- Covers the roll motor, its belt and a cable junction on top of a robot's elbow housing. Technicians take it off to unplug the wrist's cables.
- Datum: the housing's flat top seat, straight above the elbow's axis; x toward the wrist, z across.
- Seat: x = -24 to 197, up to 122 mm wide. At x = 197 the housing steps up about 15 mm.
- M4 threads, 9 mm deep, at (45, ±43) and (187, ±26).
- Under it: a 40 mm square motor from x = 52 to 152, then its bracket and belt. They stand up to 12 mm above the seat. At the rear the heads of the junction's two M4 screws, at (-11, -20) and (-11, 4), stand 7 mm above it, and an earth screw at (-11, 20) 5 mm.
- Room: folded back, the elbow swings between two cheeks whose inner faces are 128 mm apart. A bridge joins them; with the elbow fully folded it comes down to about 22 mm above the seat at x = 146 and 19 mm at x = 180.
- It carries nothing, but people work beside the arm.
- Indoors. 100 a year.

The cheeks limit the width. The cover is 122 mm wide at most, so it passes them with 3 mm on each side.

Its outside carries on the housing's rounded shape and rises to about 33 mm above the seat. It falls toward the wrist, and leaves about 2 mm over the motor's bracket and about 2 mm under the bridge. The front wall stops 0.4 mm short of the housing's step. At the rear the cover stands about 7 mm proud of the housing.

A plain rear wall would clear the head of the junction's screw at (-11, -20) by only about 0.3 mm, less than the print's tolerance and the play in the screw holes together. So it has a round relief over that head, 11 mm across and up to 9 mm above the seat, which leaves 2 mm round the head and above it; about 8 mm of wall is left behind it.

Such a double-curved shell with 3 mm walls, up to 11 mm at the rear, is printed in PA12 and painted. A mould for 100 a year would cost more than it saves.

Four M4 screws hold it, so it comes off with one key. Each sits in a sunk boss that reaches down to the seat, with 3 mm of plastic under the head; nothing stands out where the cheeks pass.

The model, in build123d:

```python
"""Hump cover. The origin lies on the elbow's axis, 126 under the seat; Y points up, out of the seat."""

import math
from typing import NamedTuple
from build123d import *

HERE = Location()
PITCH = {3: 0.5, 4: 0.7, 5: 0.8, 6: 1, 8: 1.25, 10: 1.5}
CLEAR = {3: 3.4, 4: 4.5, 5: 5.5, 6: 6.6, 8: 9, 10: 11}
CAP_HEAD = {3: 5.5, 4: 7, 5: 8.5, 6: 10, 8: 13, 10: 16}
LEAD_IN = 0.5
COVER_WALL = 3
ROUNDING = ((0, 0), (0.4, 0.035), (0.8, 0.08), (0.96, 0.45), (1, 1))


class Holes(NamedTuple):
    """Holes with their mouths at places, Z out of the metal. kind: through, countersunk through, blind, spotted (flat at the bottom), tapped, tapped through, reamed or reamed through."""
    places: list
    d: float
    depth: float
    kind: str = "through"
    sink: tuple = ()  # counterbore or countersink: diameter, depth


class Bore(NamedTuple):
    """A stepped bore: (diameter, depth) from the mouth inward, the widest first. cored: the opening that is there before."""
    place: Location
    steps: list
    cored: float = 0


class Pocket(NamedTuple):
    """Metal cleared from the floor at place up to height. Without a corner radius it is an open face. islands: (x, y, diameter)."""
    place: Location
    outline: list
    height: float
    radius: float = 0
    islands: tuple = ()


class Chamfer(NamedTuple):
    """The lead-in round the end of a milled spigot, Z out of its end face."""
    place: Location
    d: float
    size: float = 1


def facing(origin, normal, across=None):
    """A place on a face, Z along its normal."""
    return Location(Plane(origin, x_dir=across or ((0, 1, 0) if normal[0] else (1, 0, 0)), z_dir=normal))


def on(z, points, side=1):
    """Places on a level face that looks up (1) or down (-1)."""
    return [facing((x, y, z), (0, 0, side)) for x, y in points]


def span(x0, x1, y0, y1):
    return [(x0, y0), (x1, y0), (x1, y1), (x0, y1)]


def within(frame, places):
    return [frame * p for p in places]


def lifted(places, height):
    return [p * Pos(0, 0, height) for p in places]


def outlined(points, radius=0):
    """A face inside straight lines through (x, y) or (x, y, corner radius)."""
    corners, arcs = [Vector(p[0], p[1]) for p in points], []
    for k, b in enumerate(corners):
        r = points[k][2] if len(points[k]) > 2 else radius
        back, ahead = (corners[k - 1] - b).normalized(), (corners[(k + 1) % len(corners)] - b).normalized()
        half = math.radians(back.get_angle(ahead)) / 2
        arcs.append((b + back * r / math.tan(half), b + (back + ahead).normalized() * (r / math.sin(half) - r), b + ahead * r / math.tan(half)) if r else (b,))
    edges = []
    for k, arc in enumerate(arcs):
        if (arc[0] - arcs[k - 1][-1]).length > 1e-6:
            edges.append(Edge.make_line(arcs[k - 1][-1], arc[0]))
        if len(arc) > 1:
            edges.append(Edge.make_three_point_arc(*arc))
    face = Face(Wire(edges))
    return face if face.normal_at().Z > 0 else -face


def slab(points, z0, z1, radius=0, place=HERE):
    return Solid.extrude(outlined(points, radius).moved(Pos(0, 0, z0)), (0, 0, z1 - z0)).moved(place)


def lathed(profile, place=HERE):
    """A body of revolution about Z through (r, z) or (r, z, corner radius)."""
    return Solid.revolve(outlined(profile).moved(Rot(90, 0, 0)), 360, Axis.Z).moved(place)


def rod(d, z0, z1, place=HERE):
    return Solid.make_cylinder(d / 2, abs(z1 - z0), Plane.XY.offset(min(z0, z1))).moved(place)


def cutters(feature):
    """The solids that a machined feature takes away."""
    if isinstance(feature, Pocket):
        tool = slab(feature.outline, 0, feature.height, feature.radius)
        for x, y, d in feature.islands:
            tool = tool - rod(d, -1, feature.height + 1, Pos(x, y))
        return [tool.moved(feature.place)]
    if isinstance(feature, Bore):
        first = feature.steps[0][0] / 2
        profile, top = [(0, 0), (first + LEAD_IN, 0)], -LEAD_IN
        for d, depth in feature.steps:
            profile += [(d / 2, top), (d / 2, -depth)]
            top = -depth
        return [lathed(profile + [(0, top)], feature.place)]
    r, profile = feature.d / 2, [(0, 0)]
    if isinstance(feature, Chamfer):
        return [lathed([(r - feature.size - 1, 1), (r + 1, -feature.size - 1), (r + 1, 1)], feature.place)]
    if "countersunk" in feature.kind:
        profile += [(feature.sink[0] / 2, 0), (r, -feature.sink[1])]
    else:
        profile += [(feature.sink[0] / 2, 0), (feature.sink[0] / 2, -feature.sink[1]), (r, -feature.sink[1])] if feature.sink else [(r, 0)]
    profile.append((r, -feature.depth))
    if feature.kind == "tapped":  # the core hole runs two pitches past the thread
        core = r - PITCH[feature.d] / 2
        profile += [(core, -feature.depth), (core, -feature.depth - 2 * PITCH[feature.d])]
    tool = lathed(profile + [(0, profile[-1][1])])
    return [tool.moved(p) for p in feature.places]


def machine(features):
    """Cuts faces, bores and holes into the part that is being built."""
    for kinds in ((Pocket,), (Bore, Holes, Chamfer)):
        if tools := [tool for feature in features if isinstance(feature, kinds) for tool in cutters(feature)]:
            add(tools, mode=Mode.SUBTRACT)


def contour(outline, share, inset, z):
    """The smooth curve through a link's outline (x, y, inset of its edge), drawn in by inset and by a share of that edge: four poles a span."""
    points, count = [], len(outline)
    for a, b, c in zip(outline[-1:] + outline, outline, outline[1:] + outline[:1]):
        along = ((Vector(b[:2]) - Vector(a[:2])).normalized() + (Vector(c[:2]) - Vector(b[:2])).normalized()).normalized()
        points.append(Vector(b[0], b[1], z) + Vector(-along.Y, along.X) * (inset + share * max(b[2] - inset, 2)))
    steps = [math.dist(a[:2], b[:2]) for a, b in zip(outline, outline[1:] + outline[:1])]
    rates = [(b - a) / step for a, b, step in zip(points, points[1:] + points[:1], steps)]
    slopes = [(rates[k - 1] * steps[k] + rates[k] * steps[k - 1]) / (steps[k - 1] + steps[k]) for k in range(count)]
    slopes = [slope / (0.5 + 0.5 * rates[k - 1].normalized().dot(rates[k].normalized())) ** 0.75 for k, slope in enumerate(slopes)]
    return [[points[k - 1], points[k - 1] + slopes[k - 1] * steps[k - 1] / 3, points[k] - slopes[k] * steps[k - 1] / 3, points[k]] for k in range(count)]


def stacked(outline, bands, inset=0):
    """A smooth solid with two flat faces, lofted through an outline. Each band lists its poles as (z, share of the edge's inset)."""
    faces = [Face.make_bezier_surface(list(spans)) for band in bands for spans in zip(*(contour(outline, share, inset, z) for z, share in band))]
    faces += [Face(Wire([Edge.make_bezier(*poles) for poles in contour(outline, share, inset, z)])) for z, share in (bands[0][0], bands[-1][-1])]
    return Solid(Shell(faces)).fix()


def pillow(outline, half, wall=0):
    """A link's skin: its outline, rounded off toward both sides. With wall, the room inside it."""
    band = [(s * (half - wall), share) for s, share in ROUNDING]
    return stacked(outline, [[(-z, share) for z, share in band[::-1]], band], wall)


LINK_HALF = 62  # turret and elbow housing, between the upper arm's cheeks
COVER_GRIP = 3


def cover(skin, room, places, screw=4):
    """A shell with a sunk screw boss at each place on its seat."""
    with BuildPart() as hollow:
        add(room)
        add([rod(CAP_HEAD[screw] + 4.5, -2, 60, p) for p in places], mode=Mode.SUBTRACT)
    with BuildPart() as part:
        add(skin)
        add(hollow.part, mode=Mode.SUBTRACT)
        machine([Holes(lifted(places, 60), CLEAR[screw], 61, sink=(CAP_HEAD[screw] + 1, 60 - COVER_GRIP))])
    return part.part


ELBOW_OUTLINE = [(-76, 10, 14), (-69, -32, 14), (-40, -64, 14), (4, -76, 14), (44, -62, 14), (72, -33, 24), (99, -9, 34), (131, 7, 27), (166, 15, 24), (203, 16, 24), (242, 14, 24), (290, 14, 24),
                 (335, 45, 20), (335, 108, 20), (290, 138, 24), (242, 138, 24), (192, 141, 25), (146, 146, 28), (100, 154, 32), (60, 159, 34), (22, 156, 32), (-13, 140, 26), (-33, 112, 22), (-46, 80, 18), (-65, 48, 15)]
HUMP_Y, HUMP_END = 126, 197  # the seat of the top cover
HUMP_SCREWS = [(x, z) for x, half in ((45, 43), (187, 26)) for z in (half, -half)]
HUMP_REAR = {(22, 156): (20, 158, 32), (-13, 140): (-19, 146, 26), (-33, 112): (-36, 114, 22)}  # where the cover stands proud of the housing
TOP = lambda y: facing((0, y, 0), (0, 1, 0))  # a level seat on a link; its own Y runs toward -Z
JUNCTION_HEAD, RELIEF_D, RELIEF_H = (-11, 20), 11, 9  # on the seat: the junction's outer screw, and the relief in the rear wall that clears its head by 2

skin = pillow([HUMP_REAR.get(p[:2], p) for p in ELBOW_OUTLINE], LINK_HALF - 1) & slab(span(-100, HUMP_END - 0.4, HUMP_Y, 200), -70, 70)
room = pillow(ELBOW_OUTLINE, LINK_HALF - 1, COVER_WALL) & slab(span(-100, HUMP_END - 0.4 - COVER_WALL, HUMP_Y - 1, 200), -70, 70)

result = cover(skin, room, within(TOP(HUMP_Y), on(0, HUMP_SCREWS))) - rod(RELIEF_D, -1, RELIEF_H, TOP(HUMP_Y) * Pos(*JUNCTION_HEAD))
```
